- Couples a trolley's wheel to its drive shaft, and lets go when the wheel is pulled outward.
- Datum: shaft axis and the inner face of the wheel's hub.
- Shaft: 12 mm, with a 4 x 30 mm cross pin. In drive, the pin's centre is 21 mm inboard of the hub face. For freewheeling the wheel moves 6 mm outward, and the pin must then be clear.
- Hub: four posts of 7.6 mm on a 14.5 mm radius at 45 degrees, flush with the face and cored for 3.5 mm tapping screws. Between them it is open from 9.5 mm radius outward, at least 5 mm deep.
- Room inboard of the hub face: 44 mm.
- Torque: 14 N m peak, both ways.
- Gripped with muddy fingers when the wheel is changed over.
- Yearly need: 10,000.

The pin decides the length. With 24 mm from hub face to mouth, the pin lies 1 to 5 mm inside a slot 5.6 mm deep. Pulled out 6 mm, the collar clears it by 1 mm. Two slots cross, so the pin finds a place every quarter turn.

I mould it in glass-filled nylon. Ribs beside each slot back up the walls, and the pin bears on them with about 19 MPa at 14 N m.

The screws should not carry torque, so four dogs, 3 mm thick and 5 mm long, reach between the hub's posts. Each takes 14 / (4 x 0.0145) = 241 N, about 16 MPa on its end. They also centre the collar.

The body is two thin rings joined by a 3 mm floor, hollow from the slotted end, with the screw heads on the floor. Twelve outside ribs give fingers a hold.

CAD program (build123d, mm):

```python
"""Drive collar. Its crossed slots take the shaft's 4 mm drive pin; pulled out 6 mm, it turns clear of it.
Four dogs stand between the hub's posts: they centre the collar and carry the torque.
Z = 0 is the slotted mouth; Z runs along the shaft toward the wheel, and the hub's inner face lies at Z = 24."""

import math
from build123d import *

ADD = Mode.ADD
CUT = Mode.SUBTRACT
DRAFT = 1
FINE_DRAFT = 0.6
HUB_BORE = 12.2
COLLAR_L, COLLAR_D, COLLAR_SCREW_R, PIN_SLOT = 24, 42, 14.5, 5.6
HUB_POST_D, DOG_H, DOG_T = 7.6, 5, 3


def polar(r, angle):
    return r * math.cos(math.radians(angle)), r * math.sin(math.radians(angle))


def spot(place, x=0, y=0, z=0):
    return (place * Pos(x, y, z)).position


def outline(points, plane=Plane.XY):
    """A polygon; a third number rounds that corner."""
    if sum(a[0] * b[1] - a[1] * b[0] for a, b in zip(points, [*points[1:], points[0]])) < 0:
        points = points[::-1]
    with BuildSketch(plane) as sketch:
        Polygon(*[p[:2] for p in points], align=None)
        for p in points:
            if len(p) > 2:
                fillet(sketch.vertices().sort_by_distance((*p[:2], 0))[0], p[2])
    return sketch.sketch


def oblong(x, y, z, w, l, r=0):
    corners = [(x + i * w / 2, y + j * l / 2, r)[:3 if r else 2] for i, j in ((1, 1), (-1, 1), (-1, -1), (1, -1))]
    return outline(corners, Plane.XY.offset(z))


def turned(points, mode=ADD):
    """Revolves (radius, z) points about Z."""
    revolve(outline(points, Plane.XZ), Axis.Z, mode=mode)


def post(x, y, z0, z1, d, mode=ADD, draft=0):
    """A boss or hole along Z, d across at z0; draft widens it toward z1."""
    d1 = d + 2 * abs(z1 - z0) * math.tan(math.radians(draft))
    low, high = (d, d1) if z1 > z0 else (d1, d)
    with Locations((x, y, (z0 + z1) / 2)):
        if draft:
            Cone(low / 2, high / 2, abs(z1 - z0), mode=mode)
        else:
            Cylinder(d / 2, abs(z1 - z0), mode=mode)


def rib(a, b, z0, z1, t, mode=ADD, draft=FINE_DRAFT):
    """A rib from a to b in plan, t thick at its free edge z0 and thicker toward its root z1."""
    way = (Vector(*b) - Vector(*a)).normalized()
    plane = Plane(((a[0] + b[0]) / 2, (a[1] + b[1]) / 2, z0), x_dir=way, z_dir=(0, 0, math.copysign(1, z1 - z0)))
    extrude(plane * oblong(0, 0, 0, math.dist(a, b), t), abs(z1 - z0), taper=-draft, mode=mode)


COLLAR_SCREWS = [polar(COLLAR_SCREW_R, a) for a in (45, 135, 225, 315)]

r, floor = COLLAR_D / 2, COLLAR_L - 3
inner, outer, top = COLLAR_SCREW_R - DOG_T / 2, COLLAR_SCREW_R + DOG_T / 2, COLLAR_L + DOG_H
with BuildPart() as collar:
    turned([(inner, COLLAR_L), (outer, COLLAR_L), (outer - 0.1, top - 0.5), (outer - 0.5, top), (inner + 0.1, top)])
    for x, y in COLLAR_SCREWS:
        post(x, y, COLLAR_L, top, HUB_POST_D + 0.06, CUT, FINE_DRAFT)
    turned([(HUB_BORE / 2 + 0.25, 0), (8.8, 0), (9.1, floor), (r - 2.1, floor), (r - 1.8, 0), (r + 0.2, 0), (r + 0.6, COLLAR_L), (HUB_BORE / 2, COLLAR_L)])
    for a in (0, 90, 180, 270):
        for s in (1, -1):
            ends = [tuple(spot(Rot(0, 0, a), x, s * 3.85))[:2] for x in (7, r - 1.2)]
            rib(*ends, 0, floor + 1, 3.2)
    for a in (0, 90):
        extrude(Rot(0, 0, a) * oblong(0, 0, PIN_SLOT, 32, 4.3), -PIN_SLOT, taper=-DRAFT, mode=CUT)
    for k in range(12):
        rib(polar(r - 0.5, 15 + 30 * k), polar(r + 1.8, 15 + 30 * k), 2, COLLAR_L, 2.4, draft=1.5)
    for x, y in COLLAR_SCREWS:
        post(x, y, floor, COLLAR_L, 3.8, CUT)

result = collar.part
```
